An indoor 12 kV circuit breaker, built 3,000 times a year, needs a left wall for its trip bay that also ties the frame's floor, roof and back together. Positions are depth behind the frame's front edge / height above its feet: main bearing housing with a 47.8 mm spigot at 130/133, loaded with 2 kN; two 18 mm bushes for trip shafts at 38/210 and 100/190, the second with 340 N; auxiliary switch, whose 8 mm square shaft passes through, at 50/318 with M4 screws 22 above and below; release bracket with M4 at 22/134 and 22/152; rectifier with M5 at 55/118; 40 mm ways for the wiring at 112/414 and a boring bar's pilot at 70/271. The wall fits between heights 8 and 441 and depths 4 and 164, where the back slopes 20° rearward below 231; slots of 16.2 x 4.2 mm wait at depths 55 and 175 in the floor and 82 in the roof.

This wall must hold three shafts in line and stiffen the frame, and everything it carries can sit on a flat face. It is therefore one laser-cut plate of 4 mm S235 without a bend, welded to floor and shell.

Three tabs, 16 mm wide and 3 high, drop into the slots and place the plate before welding. Its edges follow the floor, roof, back wall and slope, so the welds have metal to join.

The main bearing needs more length than 4 mm of plate can give, so a 48 mm hole takes its housing's spigot. The trip shafts' loads are small: 340 N / (18 x 4 mm) = 4.7 MPa under the bush, which the bare plate bears. Both 18 mm holes are reamed in line after welding, since welding moves the walls.

The switch's square shaft measures 11.3 mm over its corners and turns freely in a 14 mm hole. The rectifier's hole is tapped M5; the other screws pass through 4.5 mm holes into threads in their own parts.

The model, in OpenSCAD:

```openscad
// Switch partition.

$fn = 96;

PAD_H = 4;
PLATE = 4;
FLOOR_Z = PAD_H + PLATE;
ROOF_Z = 445;
BACK_Y = 168;
KNEE_Z = 232;
SLOPE = 20;
PILOT_D = 40;
HARNESS_WAY = [112, 420];
TAB_L = 16;
TAB_H = 3;
FLOOR_TABS_Y = [55, 175];
ROOF_TAB_Y = 82;
MAIN = [130, 133];
CAM = [70, 271];
HALF = [38, 210];  // trip half-shaft
LATCH = [100, 190];  // latch shaft
COIL_BRACKET_SCREWS = [[22, 134], [22, 152]];
AUX = [50, 318];
AUX_SCREWS = [[0, -22], [0, 22]];
TRIP_RECTIFIER = [55, 118];
eps = 0.01;

function polar(p, r, angle) = p + r * [cos(angle), sin(angle)];

// A place so far down the sloping wall from the knee, and so far in from its outer face.
function on_slope(down, inward) =
    polar(polar([BACK_Y, KNEE_Z], down, 270 + SLOPE), inward, 180 + SLOPE);

function xy(c) = [c[0], c[1]];
function unit(v) = v / norm(v);
function heading(v) = atan2(v[1], v[0]);

// The arc that rounds corner p between its neighbours a and b.
function arc(a, p, b, r) =
    let (
        u = unit(a - p),
        v = unit(b - p),
        half = acos(u * v) / 2,
        centre = p + unit(u + v) * r / sin(half),
        start = heading(p + u * r / tan(half) - centre),
        end = heading(p + v * r / tan(half) - centre),
        sweep = (end - start + 540) % 360 - 180,
        steps = ceil(abs(sweep) * $fn / 360)
    )
    [for (i = [0:steps]) polar(centre, r, start + sweep * i / steps)];

// A polygon; a third number rounds that corner.
module outline(corners) {
    n = len(corners);
    polygon([
        for (i = [0:n - 1])
            let (c = corners[i])
            each len(c) > 2
                ? arc(xy(corners[(i + n - 1) % n]), xy(c), xy(corners[(i + 1) % n]), c[2])
                : [c]
    ]);
}

module holes(d, spots) {
    for (p = spots)
        translate(p) circle(d = d);
}

// On the edge of a plate, pointing up (1) or down (-1).
module tab(y, z, way) {
    outline([
        [y - TAB_L / 2, z - way * eps],
        [y - TAB_L / 2, z + way * TAB_H, 2],
        [y + TAB_L / 2, z + way * TAB_H, 2],
        [y + TAB_L / 2, z - way * eps]
    ]);
}

module partition_plate() {
    foot = on_slope(150, PLATE);
    difference() {
        union() {
            outline([
                [PLATE, FLOOR_Z, PLATE],
                [PLATE, ROOF_Z - PLATE],
                [BACK_Y - PLATE, ROOF_Z - PLATE, PLATE],
                [BACK_Y - PLATE, KNEE_Z - PLATE * tan(SLOPE / 2), 2 * PLATE],
                foot,
                [foot[0], FLOOR_Z]
            ]);
            for (y = FLOOR_TABS_Y)
                tab(y, FLOOR_Z, -1);
            tab(ROOF_TAB_Y, ROOF_Z - PLATE, 1);
        }
        holes(48, [MAIN]);
        holes(40, [HARNESS_WAY - [0, 6]]);  // the harness is threaded through with its receptacles on
    }
}

linear_extrude(PLATE)
    difference() {
        partition_plate();
        holes(18, [HALF, LATCH]);
        holes(14, [AUX]);
        holes(PILOT_D, [CAM]);
        holes(4.5, COIL_BRACKET_SCREWS);
        holes(4.5, [for (p = AUX_SCREWS) AUX + p]);
        holes(5, [TRIP_RECTIFIER]);
    }
```
